Three of these turn pump water into mist at the front edge of a window cleaning robot. Datum: the inlet face, on the nozzle's axis.

- Seat: a blind bore in polypropylene, 4.4 mm across and 4 mm deep, with a lead-in at its mouth. The outlet may not stand out of it.
- In the floor of the seat two water holes, 0.8 mm across, open 1.75 mm from the axis, on opposite sides. From each, a straight groove 0.4 mm wide and 0.3 mm deep leads inward, off-centre, until it is abreast of the axis; its sides run 0.85 and 1.25 mm from the axis. The nozzle has to make use of this to spin the water.
- Flow: 40 ml/min each, at up to 2 bar.
- It must stay in for life without glue.
- Water with cleaner, long dry spells.
- 150,000 a year.

A fine hole that keeps its size for years is easier to drill in metal than to mould round a hair-thin core. Brass C360 turns fast and doesn't rust, and the part comes off the bar in one set-up. Ammonia, which some window cleaners contain, does attack it, so the robot's instructions must allow only cleaner without ammonia.

The inlet side has a bore of 2.5 mm, 2.5 mm deep. Its flat rim covers the grooves in the seat, so the water can only enter through them, off-centre, and spins in the bore. The drill's cone leads it to an outlet of 0.4 mm, about 0.9 mm long. At 40 ml/min it leaves with 5.3 m/s.

The outside is 4.5 mm, 0.1 mm more than the seat, with a 0.3 mm chamfer to start the press fit. Water at 2 bar pushes with only 3 N. But polypropylene relaxes, so a groove 1 mm wide and 0.2 mm deep lets it creep in and lock the nozzle.

The length of 4 mm ends flush with the seat's mouth.

The model, in OpenSCAD:

```openscad
// Nozzle.

$fn = 96;

LEAD_IN = 0.3;
NOZZLE_D = 4.5;
NOZZLE_L = 4.0;
NOZZLE_BORE = 2.5;
NOZZLE_BORE_L = 2.5;
ORIFICE = 0.4;

// groove that the plastic creeps into
BARB_Z = 1.5;
BARB_W = 1.0;
BARB_DEPTH = 0.2;

module nozzle() {  // the water enters at z = 0
    r = NOZZLE_D / 2;
    point = (NOZZLE_BORE - ORIFICE) / 2 / tan(59);
    barb = [
        [r, BARB_Z],
        [r - BARB_DEPTH, BARB_Z],
        [r - BARB_DEPTH, BARB_Z + BARB_W],
        [r, BARB_Z + BARB_W]
    ];

    rotate_extrude()
        polygon(concat(
            [[NOZZLE_BORE / 2, 0], [r - LEAD_IN, 0], [r, LEAD_IN]],
            barb,
            [
                [r, NOZZLE_L],
                [ORIFICE / 2, NOZZLE_L],
                [ORIFICE / 2, NOZZLE_BORE_L + point],
                [NOZZLE_BORE / 2, NOZZLE_BORE_L]
            ]
        ));
}

nozzle();
```
